Design the panel that closes the lower tail of a mobile robot base. Dimensions are from the floor and from the base's centre.

The body's outline at the tail is an arc of 555 mm radius whose outermost point lies 535 mm from the centre. The side skirts start 273.5 mm either side of the centre line. A laser scanner stands behind the panel, on the centre line and 470 mm from the centre. It scans a level plane 180 mm up and must see at least 80° to each side. Other scanners look over the panel at 296 mm; keep 10 mm below that free.

A rubber safety edge is stuck on outside, from 60 to 92 mm up. Its 4 mm lead comes through 215 mm to the left, seen from outside, at 76 mm. Flat ribs are bonded inside to carry and back the panel. Sills are up to 10 mm high, and shoes will hit it. We build 100 robots a year.

The scanner's view decides the main opening. At 200 mm from the centre line the outline is only 27.7 mm beyond the scanner, so a slot 400 mm long opens 82° to each side. It is 24 mm high, centred on the scan plane, with 8 mm corners.

The panel is vacuum-formed from 3 mm black ABS. One forming tool suits 100 a year, and ABS takes kicks without cracking easily. The slot is routed after trimming.

It reaches from 35 to 280 mm above the floor: well clear of a 10 mm sill, and 16 mm under the upper scanners' plane. The foot slopes inward by 20 mm and the top by 23, which gives draft for the tool. The broad 80 mm rounding above the foot avoids a sharp line where the sheet would thin.

A 6 mm hole, square to the sloping foot, passes the safety edge's lead behind the rubber.

The model, in CadQuery:

```python
"""Tail skirt, drawn at the nose, toward -y, where the outline is the same; half a turn about z brings it to the tail."""

import math
import cadquery as cq

HALF_L, HALF_W = 535, 330
NOSE_R, CORNER_R = 555, 120
NOSE_Y = NOSE_R - HALF_L  # centre of the nose's arc
CORNER_X = HALF_W - CORNER_R
NOSE_ANGLE = math.degrees(math.asin(CORNER_X / (NOSE_R - CORNER_R)))
CORNER_Y = (NOSE_R - CORNER_R) * math.cos(math.radians(NOSE_ANGLE)) - NOSE_Y
SEAM_X = 272
COVER_WALL = 3
SKIRT_Z = (35, 280)
SKIRT_SECTION = [(-24, 23), (0, 95, 80), (0, 257, 15), (-35, 292)]
SCAN_SLOT, SCAN_SLOT_Z = (400, 24), 180  # at nose and tail a low scanner looks through it, 82 degrees to each side
EDGE_Z = (60, 92)
EDGE_LEAD_X = -215
EDGE_LEAD_HOLE = 6
Z = cq.Vector(0, 0, 1)


def outline(points):
    """A closed sketch through the points; a third number rounds that corner."""
    sketch = cq.Sketch().polygon([p[:2] for p in [*points, points[0]]])
    for u, v, size in (p for p in points if len(p) > 2):
        sketch = sketch.reset().vertices(cq.selectors.NearestToPointSelector((u, v, 0))).fillet(size)
    return sketch.reset()


def inside_of(section, wall):
    """A section's points moved in by a wall."""
    normals = [cq.Vector(a[1] - b[1], b[0] - a[0], 0).normalized() for a, b in zip(section, section[1:])]
    pairs = zip(section, [normals[0], *normals], [*normals, normals[-1]])
    return [(p[0] + (m + n).x * wall / (1 + m.dot(n)), p[1] + (m + n).y * wall / (1 + m.dot(n)), *(r - wall for r in p[2:])) for p, m, n in pairs]


def sweep_round(side, centre, radius, start, angle):
    """The section turned about an upright axis, counterclockwise from the start angle."""
    out = cq.Vector(math.cos(math.radians(start)), math.sin(math.radians(start)), 0)
    plane = cq.Plane(origin=cq.Vector(*centre) + out * radius, xDir=out, normal=out.cross(Z))
    return cq.Workplane(plane).placeSketch(side).revolve(angle, (-radius, 0, 0), (-radius, 1, 0))


def skin(section, wall):
    """The nose and the corners beside it as one formed sheet."""
    side = outline([*section, *reversed(inside_of(section, wall))])
    nose = sweep_round(side, (0, NOSE_Y, 0), NOSE_R, -90 - NOSE_ANGLE, 2 * NOSE_ANGLE)
    corner = sweep_round(side, (CORNER_X, -CORNER_Y, 0), CORNER_R, -90 + NOSE_ANGLE, 90 - NOSE_ANGLE)
    return nose.union(corner).union(corner.mirror("YZ"))


def panel_box(heights):
    """What is left of a formed sheet after trimming."""
    low, high = heights
    return cq.Workplane("XY", origin=(-SEAM_X, -HALF_L - 10, low)).box(2 * SEAM_X, 150, high - low, centered=False)


def skirt_foot(z):
    """How far out from the plan the skirt's slanted foot lies at that height."""
    (a, low), (b, high, _) = SKIRT_SECTION[:2]
    return a + (b - a) * (z - low) / (high - low)


def edge_lead():
    """A place on the nose's slanted foot; its z points out."""
    z = sum(EDGE_Z) / 2
    radius = NOSE_R + skirt_foot(z)
    turn = math.asin(EDGE_LEAD_X / radius)
    out = cq.Vector(math.sin(turn), -math.cos(turn), 0)
    along = cq.Vector(math.cos(turn), math.sin(turn), 0)
    lean = math.atan(skirt_foot(1) - skirt_foot(0))
    return cq.Plane(
        origin=cq.Vector(0, NOSE_Y, z) + out * radius,
        xDir=along,
        normal=out * math.cos(lean) - Z * math.sin(lean),
    )


slot = (
    cq.Workplane("XY", origin=(0, -HALF_L, SCAN_SLOT_Z))
    .box(SCAN_SLOT[0], 120, SCAN_SLOT[1])
    .edges("|Y")
    .fillet(8)
)
edge_hole = (
    cq.Workplane(edge_lead())
    .workplane(offset=0.5)
    .circle(EDGE_LEAD_HOLE / 2)
    .extrude(-(COVER_WALL + 1 + 0.5))
)

result = skin(SKIRT_SECTION, COVER_WALL).intersect(panel_box(SKIRT_Z)).cut(slot).cut(edge_hole)
```
